Four quadcopter arms, 6 mm thick, are gripped from above by this plate. It also carries the electronics. The datum is the middle of the frame, x to the left, y to the rear.

- Posts 6 mm across stand on it at (±20.5, −24.0) and (±22.3, 22.3). An M3 screw comes up through the plate into each and pulls 1,000 N.
- Four M3 broaching nuts sit at (±15.25, ±15.25), flanges up. They need a 4.2 mm hole in laminate of at least 1.5 mm, and their shank is 1.5 mm long.
- Two fixed pins with 4.03 mm spigots, 1.9 mm long, come up at (0, ±15.5). The plate must lift off them by hand.
- The arms leave at 49.5° (front) and 45° (rear) from the x axis. Each motor lifts 12 N, 115 mm out.

A circuit board with bare solder joints lies just above, so the plate must not conduct. The router cannot take carbon or glass laminate. Yearly need: 1,000.

Bare solder joints above rule out metal, so this is phenolic laminate, routed from 2 mm sheet. That thickness holds the nuts' 1.5 mm shanks and the 1.9 mm spigots without either reaching through.

The outline is an X with a lobe along each arm, reaching past the posts to 36 to 41 mm from the middle. This shortens the free length of the arms. The edges between the lobes are hollowed to save mass, and an 18 × 16 mm window opens the middle, where no arm lies.

Three kinds of hole do different work. The post screws pass through 3.2 mm holes. The nut holes are 4.2 mm and stay sharp-edged, so that the knurl has full material to bite. The pin holes are 4.1 mm, 0.07 mm over the spigots, so the plate slides up when the screws are slackened and an arm can be changed.

The part in CadQuery (millimetres):

```python
"""Clamp plate."""

import math
import cadquery as cq

POST_RADIUS = 31.5
FRONT_ANGLE = 49.5  # of the arms, from the cross axis
REAR_ANGLE = 45
STACK_PITCH = 30.5  # standard 30.5 x 30.5 M3 flight stack
PLATE_T = 2
SCREW_HOLE = 3.2
NUT_HOLE = 4.2
ROOT_GAP = 20  # between the front and the rear roots
ROOT_BUTT = 11
KEY_SLIP_HOLE = 4.1  # for the two fixed pins (the keys), on which the plate slides
KEY_Y = (ROOT_GAP + ROOT_BUTT) / 2
PLATE_CHAMFER = 0.3
LOBE_R, LOBE_END_R = 2, 30
FRONT_LOBE_TIP, FRONT_LOBE_HEEL = (39.3, 3.7), (34.2, -3)
REAR_LOBE_TIP, REAR_LOBE_HEEL = (38.5, 3.4), (33.5, -3.4)
FRONT_BAY_R, WAIST_R, REAR_BAY_R = 30, 29, 34
CLAMP_WINDOW, CLAMP_WINDOW_R = (18, 16), 4


def on_arm(angle, along, across=0):
    """A point of the rear left quarter, given along and across an arm at that angle."""
    a = math.radians(angle)
    return along * math.cos(a) - across * math.sin(a), along * math.sin(a) + across * math.cos(a)


def ahead(point):
    """The same point in the front left quarter."""
    return point[0], -point[1]


def both_sides(*points):
    return [(side * x, y) for x, y in points for side in (1, -1)]


FRONT_POST, REAR_POST = ahead(on_arm(FRONT_ANGLE, POST_RADIUS)), on_arm(REAR_ANGLE, POST_RADIUS)
POSTS = both_sides(FRONT_POST, REAR_POST)
STACK_CORNER = (STACK_PITCH / 2, STACK_PITCH / 2)
STACK = both_sides(ahead(STACK_CORNER), STACK_CORNER)
KEYS = [(0, -KEY_Y), (0, KEY_Y)]


def symmetric(half, across):
    """The whole ring of corners from its left half; across is the radius of the edge that closes it in front."""
    edges = [across, *(row[3] for row in half[:-1])]
    other = [(-x, y, r, edge) for (x, y, r, _), edge in zip(half, edges)][::-1]
    return half + other


def tangent_edge(first, second):
    """Start, middle and end of the edge that touches two corner circles."""
    a, b = cq.Vector(*first[:2]), cq.Vector(*second[:2])
    ra, rb, radius = first[2], second[2], first[3]
    span, way = (b - a).Length, (b - a).normalized()
    left = cq.Vector(-way.y, way.x)
    foot = (span**2 + (radius - ra) ** 2 - (radius - rb) ** 2) / (2 * span)
    centre = a + way * foot + left * math.copysign(math.sqrt((radius - ra) ** 2 - foot**2), radius)
    start, end = a + (a - centre) * (ra / (radius - ra)), b + (b - centre) * (rb / (radius - rb))
    return start, centre + ((start + end) * 0.5 - centre).normalized() * abs(radius), end


def outline(corners):
    """A closed wire of tangent arcs round the corner circles."""
    edges = [tangent_edge(a, b) for a, b in zip(corners, corners[1:] + corners[:1])]
    first = edges[-1][2]
    wire = cq.Workplane("XY").moveTo(first.x, first.y)
    for (x, y, r, _), before, (start, middle, end) in zip(corners, edges[-1:] + edges, edges):
        chord = (start - before[2]).normalized()
        wire = wire.threePointArc(cq.Vector(x, y) + cq.Vector(chord.y, -chord.x) * r, start)
        wire = wire.threePointArc(middle, end)
    return wire.close()


def centre_outline():
    """The plate's outline, an X with a lobe along each arm."""
    half = [
        (*ahead(on_arm(FRONT_ANGLE, *FRONT_LOBE_TIP)), LOBE_R, -LOBE_END_R),
        (*ahead(on_arm(FRONT_ANGLE, *FRONT_LOBE_HEEL)), LOBE_R, -WAIST_R),
        (*on_arm(REAR_ANGLE, *REAR_LOBE_HEEL), LOBE_R, -LOBE_END_R),
        (*on_arm(REAR_ANGLE, *REAR_LOBE_TIP), LOBE_R, -REAR_BAY_R),
    ]
    return outline(symmetric(half, -FRONT_BAY_R))


window = (
    cq.Workplane("XY")
    .box(*CLAMP_WINDOW, PLATE_T, centered=(True, True, False))
    .edges("|Z")
    .fillet(CLAMP_WINDOW_R)
)

result = (
    centre_outline()
    .extrude(PLATE_T)
    .cut(window)
    .faces(">Z")
    .edges()
    .chamfer(PLATE_CHAMFER)
    .faces(">Z")
    .workplane(origin=(0, 0, PLATE_T))
    .pushPoints(POSTS)
    .hole(SCREW_HOLE)
    .pushPoints(STACK)  # left sharp for the knurl to bite; the nut has the lead-in
    .hole(NUT_HOLE)
    .pushPoints(KEYS)
    .hole(KEY_SLIP_HOLE)
)
```
